- Carries the right leg's side-tilt joint and slides in a pelvic beam to set hip width. 40 a year, indoors.
- Datum: tilt axis (fore-aft) where it crosses the slide's axis; x outward, y forward, z up, mm, middle setting.
- Channel 28 square, x −256 to −79. Fixed pads at x −100 leave 26.8 square; 0.3 total play wanted. Three pads 36 × 25 × 1, on 0.1 glue, ride on the slide at x −203: front, top, bottom. Behind, its tail runs on a fixed pad at x −186, face at y −13.4.
- Travel 30 in, 40 out, by tens. 6 mm index pin from above at x −125; M5 stop screw in the front at x −179.
- Hip carrier bears at y 22. Shoulder screw 16 × 30, head 24 × 11, enters from behind, under a cap with M4 screws at (23, 0) and (−19, ±14).
- Carrier's 13 mm pin, at z −37 and reaching back to y 7, swings 4° in, 3° out between M8 jack screws at y 15.5.
- Load: 110 Nm about x.

The slide must pass 110 Nm of twist through a 26.8 mm opening and still move freely. Taking off 0.3 mm of play leaves a 26.5 mm square bar. Solid, it sees 110,000 / (0.208 × 26.5³) = 28 MPa, which leaves plenty for the index holes in 7075. I mill it from plate on both sides, bar and tilt block in one piece, so there is no joint in the torque path.

The three riding pads sit in seats 0.5 mm deep. Their faces stand 13.85 mm from the axis, 0.15 mm short of the channel wall. Eight 6.1 mm holes give the width steps.

The block is 44 mm deep. A 25 mm counterbore leaves 29.9 mm of bore under the 30 mm shoulder, so the joint turns with 0.1 mm of end play. Below it a 16 mm lug has a slot, 13.4 mm wide, whose ends limit the tilt. The jack screws' M8 thread runs through the lug from side to side.

CAD program (CadQuery, mm):

```python
"""Width slide right."""

import math
import cadquery as cq

WIDTH_TRAVEL = (-30, 40)
TILT_OUT, TILT_IN = 3, 4
HIP_X = 224
PITCH = {3: 0.5, 4: 0.7, 5: 0.8, 6: 1, 8: 1.25, 10: 1.5, 12: 1.75}
TAP_DRILL = {3: 2.5, 4: 3.3, 5: 4.2, 6: 5, 8: 6.8, 10: 8.5, 12: 10.2}
RING_Z = (26, 38)
INDEX_PITCH = 10
INDEX_D = 6.1
CHANNEL, WEAR_PAD = 28, (36, 25, 1)  # each bar runs on four PTFE-faced pads at its tail and four at the beam's mouth
PAD_SEAT = 0.5
PAD_BOND = 0.1
WIDTH_PLAY = 0.3
TAIL_PAD_X = 53
BAR, BAR_FLUTE = CHANNEL - WIDTH_PLAY - 2 * (WEAR_PAD[2] + PAD_BOND - PAD_SEAT), ((142, 219), 6, 1.5)  # flute: ends, width, depth
TILT_X = HIP_X + sum(RING_Z) / 2
BLOCK_X, BLOCK_HALF, BAR_END, LUG = (-29, 33), 22, 32, (18, 52, 16)
WIDTH_PIN_X = 131
WIDTH_STOP_X = 77
PIVOT_D, PIVOT_L, PIVOT_HEAD = 16, 30, (24, 11)  # ISO 7379
LOCK_R = 37
LOCK_SLOT_W = 13.4
JACK_Y = 6.5
PIVOT_CAP_BOLTS = [(23, 0), (-19, 14), (-19, -14)]


def polar(r, angle):
    return (r * math.cos(math.radians(angle)), r * math.sin(math.radians(angle)))


def hang(r, angle, aside=0):
    """A point at r along a link that hangs at this angle, and aside toward its front."""
    (x, y), (u, v) = polar(r, angle - 90), polar(aside, angle)
    return (x + u, y + v)


def upright(y):
    """The x-z plane at y; its normal points to the rear."""
    return cq.Workplane("XZ", origin=(0, y, 0))


def across(x):
    return cq.Workplane("YZ", origin=(x, 0, 0))


def tapped(m, depth):
    drill, deep = TAP_DRILL[m] / 2, depth + 3 * PITCH[m]
    tip = deep + drill / math.tan(math.radians(70))
    return (
        cq.Workplane("XZ")
        .polyline([(0, 0), (m / 2, 0), (m / 2, -depth), (drill, -depth), (drill, -deep), (0, -tip)])
        .close()
        .revolve(360, (0, 0), (0, 1))
    )


PAD_ROOM = WEAR_PAD[0] + 2 * PAD_BOND
LOCK_SLOT = [hang(LOCK_R, -TILT_IN, 0.2), hang(LOCK_R, TILT_OUT, -0.2)]


def width_slide_blank():
    """A square bar that ends in the block of the side tilt pivot; origin on that pivot."""
    bar, end, (inner, outer), (lug_half, lug_drop, lug_t) = BAR / 2, BAR_END - TILT_X, BLOCK_X, LUG
    root = 8.2
    shape = [(end, -bar), (inner, -bar), (inner, -BLOCK_HALF), (-lug_half, -BLOCK_HALF), (-lug_half, -lug_drop), (lug_half, -lug_drop), (lug_half, -BLOCK_HALF),
             (outer, -BLOCK_HALF), (outer, BLOCK_HALF), (inner, BLOCK_HALF), (inner, bar), (end, bar)]
    bar_roots = cq.selectors.BoxSelector((inner - 1, -1, -bar - 1), (inner + 1, 1, bar + 1))
    lug_roots = cq.selectors.BoxSelector((-lug_half - 1, -1, -BLOCK_HALF - 1), (lug_half + 1, 1, -BLOCK_HALF + 1))
    slide = (
        upright(BLOCK_HALF).polyline(shape).close().extrude(2 * BLOCK_HALF)
        .edges("|Y and <X").fillet(2)
        .edges("|Y and >X").fillet(5)
        .edges("|Y and <Z").fillet(8)
        .edges(bar_roots).fillet(root)
        .edges(lug_roots).fillet(root)
    )

    side = bar + BLOCK_HALF / 2
    slide = slide.cut(across(end).pushPoints([(-side, 0), (side, 0)]).rect(BLOCK_HALF, 2 * BLOCK_HALF).extrude(inner - end))
    slide = slide.cut(
        upright(BLOCK_HALF - lug_t)
        .moveTo(inner, -lug_drop).lineTo(outer, -lug_drop).lineTo(outer, -BLOCK_HALF).lineTo(inner, -BLOCK_HALF).close()
        .extrude(2 * BLOCK_HALF)
    )

    (x0, z0), (x1, z1) = LOCK_SLOT
    slide = slide.cut(
        upright(BLOCK_HALF)
        .pushPoints([((x0 + x1) / 2, (z0 + z1) / 2)])
        .slot2D(math.dist(*LOCK_SLOT) + LOCK_SLOT_W, LOCK_SLOT_W, math.degrees(math.atan2(z1 - z0, x1 - x0)))
        .extrude(lug_t)
    )  # its ends limit the tilt

    slide = (
        slide.copyWorkplane(across(lug_half))
        .pushPoints([(BLOCK_HALF - JACK_Y, -LOCK_R)])
        .hole(8, 2 * lug_half)
        .copyWorkplane(upright(-BLOCK_HALF))
        .pushPoints([(0, 0)])
        .cboreHole(PIVOT_D, PIVOT_HEAD[0] + 1, 2 * BLOCK_HALF - PIVOT_L + 0.1)
    )
    for x, z in PIVOT_CAP_BOLTS:
        slide = slide.cut(tapped(4, 9).rotate((0, 0, 0), (1, 0, 0), 90).translate((x, -BLOCK_HALF, z)))
    slide = slide.cut(tapped(5, 12).rotate((0, 0, 0), (1, 0, 0), -90).translate((WIDTH_STOP_X - TILT_X, bar, 0)))
    return (
        slide.copyWorkplane(cq.Workplane("XY", origin=(0, 0, bar)))
        .pushPoints([(WIDTH_PIN_X - TILT_X - t, 0) for t in range(WIDTH_TRAVEL[0], WIDTH_TRAVEL[1] + 1, INDEX_PITCH)])
        .hole(INDEX_D)
    )


def make_width_slide_right():
    bar, seat = BAR / 2, TAIL_PAD_X - TILT_X - PAD_ROOM / 2
    ends, width, depth = BAR_FLUTE
    # seats of the front, upper and lower tail pads
    seats = (
        across(seat)
        .rect(2 * BAR, 2 * BAR)
        .pushPoints([(-PAD_SEAT, 0)])
        .rect(BAR, BAR - 2 * PAD_SEAT)
        .extrude(PAD_ROOM)
    )
    flute = (
        upright(-bar)
        .pushPoints([(sum(ends) / 2 - TILT_X, 0)])
        .slot2D(ends[1] - ends[0] + width, width)
        .extrude(-depth)
    )
    return width_slide_blank().cut(seats).cut(flute)


result = make_width_slide_right()
```
